To tell whether a pool cleaner is in the water, its controller measures the conduction between two contacts, 20 mm apart, in the floor of a sealed pod. Taking the floor's outer face as datum, each contact must be flush with it and pass through 3 mm of injection-moulded ABS and then a well 6.4 mm wide and 3.5 mm deep, filled with epoxy to a depth of 3 mm; inside the pod, a push-on crimp socket for a 2.4 mm pin begins 7 mm from the datum. Chlorinated water presses on it with 0.03 MPa at 3 m, no leak is allowed along it, and 100,000 are needed a year.

The contact lives in chlorinated water, so it is stainless 316, passivated. At 100,000 a year a headed pin wastes far less metal than a turned one: wire of 2.4 mm, the size of the socket, gets its head in two blows.

The head is 5 mm across and 1.4 mm thick. It gives a wetted face and bears on the plastic behind it; the water pushes it inward with only 0.03 × 20 = 0.6 N. The ABS floor is moulded round the pin. A rolled groove, 2 mm across and from 2.0 to 2.8 mm behind the face, lies within the 3 mm floor, so the plastic locks into it and the way along the pin is longer. The epoxy then seals the plain shank above.

The pin is 12.5 mm long, which leaves 5.5 mm inside the socket. Its tip is rounded to lead the socket on.

CAD program (CadQuery, mm):

```python
"""Water electrode."""

import cadquery as cq

ELECTRODE_D = 2.4
ELECTRODE_L = 12.5
ELECTRODE_HEAD = 5
ELECTRODE_HEAD_H = 1.4
ANCHOR_D, ANCHOR_FROM, ANCHOR_TO = 2, 2, 2.8  # the plastic of the pod's floor grips this groove


def make_water_electrode():
    head = cq.Workplane("XY").circle(ELECTRODE_HEAD / 2).extrude(ELECTRODE_HEAD_H)
    pin = cq.Workplane("XY").circle(ELECTRODE_D / 2).extrude(ELECTRODE_L)
    root = cq.selectors.BoxSelector(
        (-ELECTRODE_D, -ELECTRODE_D, ELECTRODE_HEAD_H - 0.1),
        (ELECTRODE_D, ELECTRODE_D, ELECTRODE_HEAD_H + 0.1),
        boundingbox=True,
    )
    electrode = (
        head.union(pin)
        .edges(root).fillet(0.2)
        .edges(cq.selectors.RadiusNthSelector(-1)).fillet(0.3)
        .faces(">Z").edges().fillet(0.3)
    )
    anchor = (
        cq.Workplane("XY", origin=(0, 0, ANCHOR_FROM))
        .circle(ELECTRODE_D)
        .circle(ANCHOR_D / 2)
        .extrude(ANCHOR_TO - ANCHOR_FROM)
    )
    return electrode.cut(anchor)


result = make_water_electrode()
```
